Wafer tape, 0.125 mm thick, is stretched over this ring's top and down its outside. A second ring is then pressed over it to pinch the tape. Heights are from the common underside.

The fitted pair must have a 225 mm bore, within 0.5 mm, and be 6 mm high with the tape on top. The outer ring, before fitting, is 232.65 mm inside from 2.65 mm up. Below that a 45 degree slope leads to a lip, 231.65 mm inside at 2.15 mm. Its section is about as stiff as the space here allows, so expect the two to share the interference equally.

Keep at least 0.3 mm of interference across, tape included, with 0.45 mm of error either way on each ring. The lip should catch, and the tape must not tear. The ring is wiped with isopropanol and reused. Make 10,000 a year.

Two errors of 0.45 mm can take away 0.9 mm, so keeping 0.3 mm needs a nominal interference of 1.2 mm. With the tape's 0.25 mm across, that sets the free crest at 233.6 mm. Fitting closes the ring by 0.6 mm, so its free bore is 225.6 mm.

At the tightest, 1.05 mm of closure gives 1.05/225.6 x 2,300 MPa, about 11 MPa. Polycarbonate carries that and is tough enough for reuse.

Below the crest the outside steps in 0.5 mm, and the other ring's lip catches there. Crest and root have R0.7 and the top shoulder R1.5, so the tape meets no sharp edge. The ring is 5.875 mm high, which leaves room for the tape.

It is injection moulded with 1 degree of draft. The mould parts at the crest, where the outside is widest, so the step isn't an undercut. Flash must be kept off that line, because the tape runs over it.

The model, in CadQuery:

```python
"""Inner ring."""

from math import radians, tan
import cadquery as cq

RING_BORE = 225
RING_JOINT = 233
RING_H = 6
RING_DRAFT, RING_EDGE, SHOULDER_R = 1, 0.4, 1.5
LIP, LIP_ANGLE, LIP_R, CREST_Z = 0.5, 45, 0.7, 2.7  # the outer lip locks the tape under the inner crest
RING_PRESS = 1.2  # interference on the tape, across; the rings are drawn free, and take the sizes above once fitted
TAPE_T = 0.125


def lean(height, angle):
    return height * tan(radians(angle))


INNER_PARTING = CREST_Z + lean(LIP_R, LIP_ANGLE / 2)


def joint_line(r, top):
    """The rings' joint as (r, z): foot, root of the lip, crest, head."""
    low = CREST_Z - lean(LIP, 90 - LIP_ANGLE)
    return [
        (r - LIP - lean(low, RING_DRAFT), 0),
        (r - LIP, low),
        (r, CREST_Z),
        (r - lean(top - CREST_Z, RING_DRAFT), top),
    ]


top = RING_H - TAPE_T
free = RING_PRESS / 4
joint = joint_line(RING_JOINT / 2 + free, top)
wall = RING_BORE / 2 + free
parting = INNER_PARTING
radii = (RING_EDGE, LIP_R, LIP_R, SHOULDER_R)

upper = (wall + lean(top - parting, RING_DRAFT), top)
under = (wall + lean(parting, RING_DRAFT), 0)

section = cq.Sketch().polygon([*joint, upper, (wall, parting), under, joint[0]])
for corner, radius in zip(joint, radii):
    section.vertices(cq.selectors.NearestToPointSelector(corner)).fillet(radius).reset()
for edge in (upper, under):
    section.vertices(cq.selectors.NearestToPointSelector(edge)).chamfer(RING_EDGE).reset()

result = cq.Workplane("XZ").placeSketch(section).revolve(360, (0, 0, 0), (0, 1, 0))
```
